- Main deck of a small quadcopter: ties four arms, the electronics and the upper deck together.
- Datum: centre of the motor square; x across, y aft.
- Arms lie against the underside. M3 screws come up through them at (±35.3, ±35.3) and (±23.2, ±9.2), with nothing above to hold a loose nut.
- 5 mm standoffs with M3 threads stand on top at (±16.2, ±31.2), (±18.3, -67.8) and (±13, 92.8). The first four also clamp the arms.
- Circuit boards: four M3 screws, 30.5 mm square, centred on the datum, fixed upright in the plate.
- Video unit: M1.6 screws, 25.5 mm square, centred at y = 61; needs air from below. The same bay takes other units, with M2 screws 20 mm square or M3 screws 30.5 mm square.
- Two camera brackets have tabs 12 x 2 mm at (±12.5, -54.8).
- A buzzer holder sticks to the top at (0, -41), and a capacitor, by foam tape 10 mm square, at (0, 33.5).
- Load: 20 N up at each motor, 170 mm from the centre.
- Outdoors, dusty. Every gram counts.
- 500 a year.

The motor's 20 N acts 120 mm outboard of the outer arm screw, and the two inner screws lie about 22 mm inboard of it. They share 20 x 120/22 = 110 N, which is light for M3, so stiffness and mass set the plate.

I take 3 mm 6061-T6 and rout it, as 500 a year need no tooling. It is soft enough for broaching nuts, which hold the eight arm screws and four board screws without a spanner inside the body. Each nut gets a 4.2 mm hole in a full-thickness boss of 8.8 mm.

Where nothing bears on it, the top is pocketed to a 0.8 mm floor inside 2 mm rims. The underside stays flat for the arms. A 1.6 mm spine runs fore and aft, and 6 mm ribs tie nose and tail to the middle standoffs. Vents under the video unit let air through and drain the pockets.

The bracket slots are 2.1 x 12.05 mm, with round reliefs at the corners so that the tabs' ends bear on flats.

CAD program (CadQuery, mm):

```python
"""Lower plate."""

import math

import cadquery as cq

LOWER_T = 3
CAMERA_PLATE_T = 2
CORNER_R = 1.1  # corners of routed outlines
M3_CLEAR, M2_CLEAR, M16_CLEAR = 3.2, 2.2, 1.8
PRESS_NUT_HOLE = 4.2
NOSE_POST, MID_POST, TAIL_POST = (18.3, -67.8), (16.2, 31.2), (13, 92.8)
ROOT_NUTS = ((35.3, 35.3), (23.2, 9.2))
STACK_PITCH = 30.5
BAY_Y, VIDEO_PITCH, SMALL_PITCH = 61, 25.5, 20  # rear bay: 25.5 and 20 mm video patterns
SHOULDER = ((29, 13), (36.5, 20.5), (36.5, 25.9))
CROTCH = (25.4, 36)
DECK_WING = (*SHOULDER, (44.9, 34.3), (34.3, 44.9), CROTCH, (21.5, 36))
DECK_NOSE = ((5, -63.5), (9.5, -69.5), (11.5, -72.5), (18, -72.5), (21.7, -69), (21.7, -62.5), (18.3, -59), (18.3, -51), (19.3, -49), (19.3, -38))
DECK_TAIL = ((19.6, 38), (19.3, 49), (18, 52), (18, 70), (19.3, 73), (19.3, 85), (17.2, 88), (17.2, 96.5))
LOWER_NOTCH = ((10, 96.5), (5.5, 92.5))
NOSE_VENT = ((4.6, -50.5), (7.2, -50), (7.2, -47), (5.2, -44.5), (5.2, -41.5), (7, -39.3), (7, -35), (4.6, -32.8), (2.3, -34.8), (2.3, -46.8))
BAY_VENT = ((2.3, 46.8), (4.3, 46.8), (6.8, 50), (6.8, 67.5), (4.5, 70.3), (2.3, 67.5))
TAB_X, TAB_Y, TAB_L = 12.5, -54.8, 12
TAB_PLAY = 0.05
SKIN_T = 0.8
PLATE_RIM = 2
RIB_W = 1.6
POCKET_R = 1.6
SCREW_BOSS_D, NUT_BOSS_D, VIDEO_BOSS_D = 6, 8.8, 4.5  # full thickness wherever a screw clamps
TAB_LAND_W = 6.5
TAB_LAND_L = 16
BUZZER_LAND_W, TAPE_LAND_D = 3.4, 11  # where buzzer holder and capacitor stick to the deck
CAPACITOR_L = 16
CAPACITOR_Y = 25.5
BUZZER_Y = -41
BUZZER_D = 9


def both_sides(half):
    """An outline from its +x half."""
    return [*half, *((-x, y) for x, y in reversed(half))]


def pair(x, y):
    return [(x, y), (-x, y)]


def four(x, y):
    """The four places of a centred pattern, always in the same order."""
    return [(x, -y), (-x, -y), (-x, y), (x, y)]


def rounded(points, radius=CORNER_R):
    return cq.Sketch().polygon([*points, points[0]]).vertices().fillet(radius).reset()


POSTS = [*pair(*NOSE_POST), *four(*MID_POST), *pair(*TAIL_POST)]
NUT_PLACES = [place for nut in ROOT_NUTS for place in four(*nut)]
STACK_PLACES = four(STACK_PITCH / 2, STACK_PITCH / 2)
LOWER_EDGE = both_sides((*DECK_NOSE, *((x, -y) for x, y in reversed(DECK_WING)), *DECK_WING, *DECK_TAIL, *LOWER_NOTCH))


def bay_places(pitch):
    return [(x, BAY_Y + y) for x, y in four(pitch / 2, pitch / 2)]


def pockets(edge, rim, bosses, ribs):
    """The pockets inside an outline; bosses (places, diameter) and ribs (from, to, width) stay."""
    floor = cq.Plane(origin=(0, 0, SKIN_T))
    core = cq.Workplane(floor).polyline(edge).close().offset2D(-rim - POCKET_R).extrude(LOWER_T)
    for places, d in bosses:
        for x, y in places:
            core = core.cut(cq.Workplane(floor).center(x, y).circle(d / 2 + POCKET_R).extrude(LOWER_T))
    for (x0, y0), (x1, y1), width in ribs:
        w = width + 2 * POCKET_R
        length = math.hypot(x1 - x0, y1 - y0) + w
        angle = math.degrees(math.atan2(y1 - y0, x1 - x0))
        rib = cq.Workplane(floor).center((x0 + x1) / 2, (y0 + y1) / 2).slot2D(length, w, angle).extrude(LOWER_T)
        core = core.cut(rib)
    grown = []  # grown back, with round corners
    for face in core.faces("<Z").vals():
        if face.Area() > POCKET_R**2:
            outline = face.outerWire().offset2D(POCKET_R)[0]
            grown.append(cq.Solid.extrudeLinear(outline, [], cq.Vector(0, 0, LOWER_T)))
    return cq.Workplane(floor).newObject(grown)


def rib_along(x, y, length, width):
    """A rib that runs fore and aft about its middle."""
    return (x, y - length / 2), (x, y + length / 2), width


SPINE = ((0, NOSE_POST[1]), (0, TAIL_POST[1]), RIB_W)
TAB_LANDS = [rib_along(x, y, TAB_LAND_L, TAB_LAND_W) for x, y in pair(TAB_X, TAB_Y)]


def tab_slots():
    width, length = CAMERA_PLATE_T + 2 * TAB_PLAY, TAB_L + TAB_PLAY
    end = length / 2 - CORNER_R
    return (
        cq.Workplane("XY")
        .pushPoints(pair(TAB_X, TAB_Y))
        .rect(width, length)
        .extrude(LOWER_T)
        # reliefs, so that the tab's ends bear on flats
        .pushPoints([*pair(TAB_X, TAB_Y - end), *pair(TAB_X, TAB_Y + end)])
        .slot2D(width + 2 * CORNER_R, 2 * CORNER_R)
        .extrude(LOWER_T)
    )


def lower_pockets():
    """Inside the body, either side of a spine; they drain through the vents"""
    bosses = [(POSTS, SCREW_BOSS_D), ((*NUT_PLACES, *STACK_PLACES), NUT_BOSS_D), ([(0, CAPACITOR_Y + CAPACITOR_L / 2)], TAPE_LAND_D)]
    for pitch, d in ((STACK_PITCH, SCREW_BOSS_D), (VIDEO_PITCH, VIDEO_BOSS_D), (SMALL_PITCH, VIDEO_BOSS_D)):
        bosses.append((bay_places(pitch), d))
    roots = [(post, rim, SCREW_BOSS_D) for post, rim in zip(four(*MID_POST), four(*DECK_TAIL[0]))]  # nose and tail hang from the middle posts
    return pockets(LOWER_EDGE, PLATE_RIM, bosses, [SPINE, *TAB_LANDS, *roots, rib_along(0, BUZZER_Y, BUZZER_D, BUZZER_LAND_W)])


plate = cq.Workplane("XY").placeSketch(rounded(LOWER_EDGE)).extrude(LOWER_T)
for vent in (NOSE_VENT, BAY_VENT):
    for side in (1, -1):
        opening = rounded([(side * x, y) for x, y in vent])
        plate = plate.cut(cq.Workplane("XY").placeSketch(opening).extrude(LOWER_T))
plate = plate.cut(tab_slots())
plate = plate.pushPoints(POSTS).circle(M3_CLEAR / 2).cutBlind(LOWER_T)
plate = plate.pushPoints([*NUT_PLACES, *STACK_PLACES]).circle(PRESS_NUT_HOLE / 2).cutBlind(LOWER_T)
for pitch, hole in ((STACK_PITCH, M3_CLEAR), (VIDEO_PITCH, M16_CLEAR), (SMALL_PITCH, M2_CLEAR)):
    plate = plate.pushPoints(bay_places(pitch)).circle(hole / 2).cutBlind(LOWER_T)

result = plate.cut(lower_pockets())
```
